- Stiffens the load floor of a lifting cradle; two run across the cart, centred 90 mm fore and aft of the middle, 60 a year.
- Datum: underside of the floor at its centre. The floor is a steel plate 50 mm thick and 740 mm long along the cart, held by cylinders 610 mm to each side.
- 49 kN may stand in the middle. Walls at the floor's sides must then lean less than 2.2 mm at a height of 900 mm.
- Lowered, the floor hangs over a trough whose bottom is 75 mm below the datum, flat for 150 mm fore and aft.
- Cylinder flanges, 180 mm in diameter, rise to 43 mm below the datum. Rod heads begin 560 mm to each side.
- A 4 mm contact strip goes on the lower face.

By itself the 50 mm floor is strong enough, at 49 MPa, but its ends would tilt by 49,050 x 1,220² / (16 E I) = 0.0028, and the walls would lean 2.5. That is too much.

Two bars 60 high and 100 wide raise the section from 7.7 to 38.7 million mm⁴, five times as stiff. The lean falls to about 0.6, not 0.5, because the bars stop short of the cylinders. With its strip the bar takes 64 of the 75 down to the trough's bottom.

The top is 1,060 long. A square end there would just touch the cylinder's flange, so both ends are sawn at 45° and the lower face is only 940 long.

This is stock flat bar in S235: two saw cuts, then welded under the floor. Nothing needs machining.

CAD program (build123d, mm):

```python
"""Floor keel. The origin is the middle of the bar, 30 below the floor's underside; X runs across the cart, Z up."""

import math
from build123d import *

KEEL_W = 100
KEEL_H = 60
KEEL_L = 1000
KEEL_BEVEL = 45


def tan(degrees):
    return math.tan(math.radians(degrees))


def outline(points):
    """A closed outline; a third number rounds that corner."""
    with BuildSketch(mode=Mode.PRIVATE) as sketch:
        with BuildLine():
            Polyline(*[p[:2] for p in points], close=True)
        make_face()
        for x, y, radius in (p for p in points if len(p) > 2):
            fillet(sketch.vertices().sort_by_distance((x, y, 0))[0], radius)
    face = sketch.face()
    return face if face.normal_at().Z > 0 else -face


reach = KEEL_H / 2 * tan(KEEL_BEVEL)
with BuildPart() as keel:
    extrude(Plane.XZ * outline([(sx * (KEEL_L / 2 + up * reach), up * KEEL_H / 2) for sx, up in ((-1, -1), (1, -1), (1, 1), (-1, 1))]), KEEL_W / 2, both=True)

result = keel.part
```
